A rotor with surface magnets needs an end piece on each side of its iron core. It stops the magnets axially, carries the edge of the glass tape wound over them, and offers metal to drill away for balance. The datum is the core's end face.

- Shaft: 27.94 mm steel seat; the front piece stops against a 32 mm collar 4 mm from the core.
- Core: 51 mm across. Magnets on it reach 58.08 mm.
- Tape: 0.3 mm thick, wound from the magnets down onto this part. A ring of 56.48 mm bore then covers 4 mm of its edge.
- Rotor passes through a 60 mm stator bore.
- It must not short-circuit the magnets' flux.
- 2,000 rpm, about 140 °C.
- Needed: 4,000 a year.

Steel would bridge neighbouring poles at the magnets' ends, so I turn this part from 6061-T6, which is non-magnetic and easy to drill for balance.

The bore is 27.88 mm, shrunk on with 0.06 mm of interference. At 140 °C aluminium outgrows the steel by about 0.04 mm here, and 0.02 remains.

The disc is 4 mm thick, to suit the collar. Its rim is as wide as the magnets, 58.08 mm, so it stops them over their full height and the tape passes across without a step. From half its thickness the rim slopes down to a lip 55.8 mm across and 4 mm long. Tape wound there lies lower than over the magnets, and the covering ring fits on it without growing past the rotor. The lip is hollow, with a 50 mm bore, which keeps it light.

CAD program (build123d, mm):

```python
"""End plate. Locates the magnets, takes the band's edge on its lip and is drilled to balance the rotor."""

from build123d import *

MAGNET_T = 3.5
BOND = 0.04
CORE_OD = 51
MAGNET_R = CORE_OD / 2 + BOND + MAGNET_T
PLATE_T, PLATE_BORE, LIP_D, LIP_BORE, LIP_L = 4, 27.88, 55.8, 50, 4


def outline(points, plane=Plane.XZ):
    """A polygon, by default of (radius, z); a third number rounds that corner."""
    with BuildSketch(plane) as sketch:
        Polygon(*[p[:2] for p in points], align=None)
        for radius in sorted({p[2] for p in points if len(p) == 3}):
            rounded = [Vector(p[:2]) for p in points if p[2:] == (radius,)]
            fillet([v for v in sketch.vertices() if any((Vector(v) - p).length < 0.001 for p in rounded)], radius)
    return sketch.sketch


bore = PLATE_BORE / 2
with BuildPart() as plate:
    revolve(outline([(bore + 0.3, 0), (MAGNET_R, 0), (MAGNET_R, PLATE_T - 2), (LIP_D / 2, PLATE_T), (LIP_D / 2, PLATE_T + LIP_L), (LIP_BORE / 2, PLATE_T + LIP_L),
                     (LIP_BORE / 2, PLATE_T), (bore + 0.3, PLATE_T), (bore, PLATE_T - 0.3), (bore, 0.3)]), Axis.Z)

result = plate.part
```
